- Job: carries the chest of a transforming toy from the underside of its roof, and tips the head up as the roof rises.
- Datum: the roof's hinge axis with the roof closed; "ahead" is toward the nose.
- Roof seats, facing down: two at x ±5.5, 24 mm ahead, 2.2 mm above the axis; one on centre, 54 ahead, 1.5 below; one on centre, 84 ahead, 6.7 below. Screws are Ø2.3, in bosses that are Ø4.4 at the seat.
- Roof bracket: shares the two rear screws and lies flat under this part there, its top 0.6 mm above the axis. Its cheeks stand 38.6 mm apart, one on each side of this part.
- Chest hinge: pin Ø2 along x, 103 ahead, 20 below. The chest's ribs fill x ±8.8 to ±10.9; behind the pin they reach at most 6.2 mm from it.
- The head's tail, 8 mm wide, turns about that pin and reaches 12.5 mm from it. It must be caught at 28° above the rearward horizontal.
- Roof skin above: 7.8 mm over the axis at 56 ahead, 3.8 over it at 76 ahead.
- Load: a 10 N knock on a mirror 80 mm off centre.
- 200,000 a year.

The knock sets the layout. If this hinge takes all of it, two knuckles 25.7 mm apart see 10 × 80.5 / 25.7 = 31 N as a pair, plus 5 N each directly. So I place the knuckles outside the chest's ribs, where they stand wider apart than between them, and make them 3.5 mm thick.

The body is a 1.6 mm plate in ABS that follows the roof's seats downward. It is 36 mm wide at the two rear screws and narrows to 8 mm toward the nose. A plate that narrow would bend, so two ribs stand on top of it and one runs below. The front screw gets a pad 3.2 mm thick, close to where the load arrives.

Across the front a beam runs from knuckle to knuckle. It ties them together, and its face at 28° catches the head's tail. Injection moulding makes it all in one piece, with two side cores for the 2.2 mm bores.

CAD program (build123d, mm):

```python
"""Roof spine, drawn as it lies in the closed roof: x across, the nose toward -y, z up.

The roof's hinge axis, the brief's datum, lies at y = -30, z = 55.5."""

import cmath
import math
from build123d import *

WALL = 1.6
RIB_DRAFT = 0.6
CLEAR = 2.6
PIN_RUN = 2.2
WHEELBASE = 132
ROOF_SWING = 98
COWL_IN_CHEST = (-1, 35.5)
STRUT_X = (11.1, 14.6)
SPINE_LINE, SPINE_PLAN = [(-49, 57.7), (-66, 57.7), (-80, 54), (-88, 54), (-121, 46.4)], [(0, -49), (18, -49), (18, -63), (4, -84), (4, -122), (0, -122)]
SPINE_SCREW = (0, -84)
BRACKET_SCREW = (5.5, -54)
SPINE_RIB = [(-64, 57), (-64, 58.4), (-84, 58.4), (-112, 51.6), (-112, 47.8), (-88, 53.4), (-80, 53.4)]
SPINE_RIB_X = (2.6, 3.8)
COWL_SCREW, COWL_PAD = (0, -114), (45.6, 48.8)


def turned(point, centre, angle):
    spot = complex(*centre) + (complex(*point) - complex(*centre)) * cmath.rect(1, math.radians(angle))
    return spot.real, spot.imag


def polar(centre, radius, angle):
    return turned((centre[0] + radius, centre[1]), centre, angle)


def heading(start, end):
    return math.degrees(math.atan2(end[1] - start[1], end[0] - start[0]))


def shifted(point, by):
    return point[0] + by[0], point[1] + by[1]


COWL_CLOSED = shifted(COWL_IN_CHEST, (-WHEELBASE, 0))


def spot(u, v, along, at):
    """The point (u, v) of a view along an axis: (y, z) along x, (x, z) along y, (x, y) along z."""
    return Vector({"x": (at, u, v), "y": (u, at, v), "z": (u, v, at)}[along])


def oblong(u0, u1, v0, v1, radius=0):
    return [(u, v, radius) for u, v in ((u0, v0), (u1, v0), (u1, v1), (u0, v1))]


def whole(half):
    """An outline or a set of corners with its mirror image in x."""
    return [*half, *((-p[0], *p[1:]) for p in reversed(half) if p[0])]


def pair(*solids):
    return [*solids, *(solid.mirror(Plane.YZ) for solid in solids)]


def corners(outline):
    """Each corner (u, v) or (u, v, radius) with the ways in and out of it, and how far it turns, outward corners positive."""
    points = [complex(*p[:2]) for p in outline]
    hand = math.copysign(1, sum((a.conjugate() * b).imag for a, b in zip(points, points[1:] + points[:1])))
    for k, here in enumerate(points):
        come, go = here - points[k - 1], points[(k + 1) % len(points)] - here
        yield here, come / abs(come), go / abs(go), cmath.phase(go / come) * hand, hand, (*outline[k], 0)[2]


def grown(outline, by):
    """The outline moved outward; by may give a figure for each corner."""
    out = []
    for k, (here, come, go, turn, hand, radius) in enumerate(corners(outline)):
        step = by[k] if isinstance(by, list) else by
        here += -1j * hand * (come + go) / abs(come + go) * step / math.cos(turn / 2)
        out.append((here.real, here.imag, radius and max(radius + step * math.copysign(1, turn), 0.2)))
    return out


def rim_of(outline, along, at):
    """The outline as a wire of lines and arcs."""
    place, runs = lambda p: spot(p.real, p.imag, along, at), []
    for here, come, go, turn, _, radius in corners(outline):
        back = radius * math.tan(abs(turn) / 2)
        runs.append([here - come * back, here + (go - come) / abs(go - come) * radius * (1 / math.cos(turn / 2) - 1), here + go * back] if radius else [here])
    edges = []
    for run, following in zip(runs, runs[1:] + runs[:1]):
        if len(run) > 1:
            edges.append(Edge.make_three_point_arc(*map(place, run)))
        edges.append(Edge.make_line(place(run[-1]), place(following[0])))
    return Wire(edges)


def round_about(circles):
    """The outline of a band laid anticlockwise round circles (u, v, radius)."""
    ways = [heading(a, b) - 90 + math.degrees(math.asin((a[2] - b[2]) / math.dist(a[:2], b[:2]))) for a, b in zip(circles, circles[1:] + circles[:1])]
    turns = [(way - ways[k - 1]) % 360 for k, way in enumerate(ways)]
    return [(*polar(c[:2], c[2] / math.cos(math.radians(turn / 2)), way - turn / 2), c[2]) for c, way, turn in zip(circles, ways, turns)]


def prism(outline, along, start, end, draft=0):
    """An extrusion that narrows by its draft from start to end."""
    if not draft:
        return Solid.extrude(Face(rim_of(outline, along, start)), spot(0, 0, along, end - start))
    return Solid.make_loft([rim_of(outline, along, start), rim_of(grown(outline, -abs(end - start) * math.tan(math.radians(draft))), along, end)], ruled=True)


def post(at, d, along, start, end, draft=0):
    """A round post or hole of diameter d at start, which narrows by its draft toward end."""
    plane, long = Plane(spot(*at[:2], along, start), z_dir=spot(0, 0, along, end - start)), abs(end - start)
    return Solid.make_cone(d / 2, d / 2 - long * math.tan(math.radians(draft)), long, plane) if draft else Solid.make_cylinder(d / 2, long, plane)


def band(line, thick):
    """The outline of a wall on the left of an open line."""
    ways = [heading(a, b) for a, b in zip(line, line[1:])]
    bends = [(a, (b - a + 180) % 360 - 180) for a, b in zip(ways[:1] + ways, ways + ways[-1:])]
    return [*line, *[polar(p, thick / math.cos(math.radians(bend / 2)), way + bend / 2 + 90) for p, (way, bend) in zip(line, bends)][::-1]]


def facets(points):
    """The faceted body that the corners span."""
    return ConvexPolyhedron(points, mode=Mode.PRIVATE).solid()


def fin(outline, x0, x1, root, way=(0, 1)):
    """A plate with this (y, z) outline, from x0 to x1 at the point root, that thins with draft in the direction way."""
    along, lean = Vector(0, *way).normalized(), math.tan(math.radians(RIB_DRAFT))
    heights = [(Vector(0, *p[:2]) - Vector(0, *root)).dot(along) for p in outline]
    wedge = [Vector(x + side * lean * h, *root) + along * h + along.cross(Vector(wide, 0, 0))
             for x, side in ((x0, 1), (x1, -1)) for h in (min(heights) - 1, max(heights) + 1) for wide in (-80, 80)]
    return (prism(outline, "x", x0 - 1, x1 + 1) & facets(wedge)).solid()


CUT = Mode.SUBTRACT
TAIL_ANGLE = 28 - ROOF_SWING
BEAM_ANGLE = TAIL_ANGLE + ROOF_SWING
BEAM = [*(polar(COWL_CLOSED, r, BEAM_ANGLE) for r in (9, 15)), shifted(SPINE_LINE[-1], (4, -0.2)), shifted(SPINE_LINE[-1], (-0.4, -0.1)), polar(COWL_CLOSED, 9.4, BEAM_ANGLE + 13)]

with BuildPart() as spine:
    add(prism(band(SPINE_LINE, WALL), "x", -20, 20))
    add(prism(whole(SPINE_PLAN[1:-1]), "z", 58, 40, RIB_DRAFT), mode=Mode.INTERSECT)
    add([post(SPINE_SCREW, 9.6, "z", SPINE_LINE[2][1] - WALL, SPINE_LINE[2][1]) & prism(oblong(-6, 6, -88, -80), "z", 40, 60), fin([(-88.2, 53.4), (-111, 48.2), (-111, 45.7), (-89, 50.4)], -0.7, 0.7, SPINE_LINE[3], (0.2, -1))])
    add(prism(oblong(-4.6, 4.6, COWL_SCREW[1] - 4.6, COWL_SCREW[1] + 3.6, 1), "z", *COWL_PAD, RIB_DRAFT))
    add(pair(fin(SPINE_RIB, *SPINE_RIB_X, SPINE_RIB[4])))
    # the beam that lifts the head by its tail, and the knuckles of the chest hinge
    add(fin(BEAM, -STRUT_X[1] + 0.4, STRUT_X[1] - 0.4, BEAM[0]))
    knuckle = round_about([(*polar(COWL_CLOSED, 13, BEAM_ANGLE + 7), 1.9), (*polar(COWL_CLOSED, 1, 120), 2.6), (*polar(COWL_CLOSED, 1, -90), 2.6)])
    add(pair(fin(knuckle, *STRUT_X, shifted(COWL_CLOSED, (0, -3.6)), (-0.55, 0.83))))
    add([post(COWL_CLOSED, PIN_RUN, "x", -16, 16), *(post(at, CLEAR, "z", 45, 60) for at in (SPINE_SCREW, COWL_SCREW, *whole([BRACKET_SCREW])))], mode=CUT)

result = spine.part
```
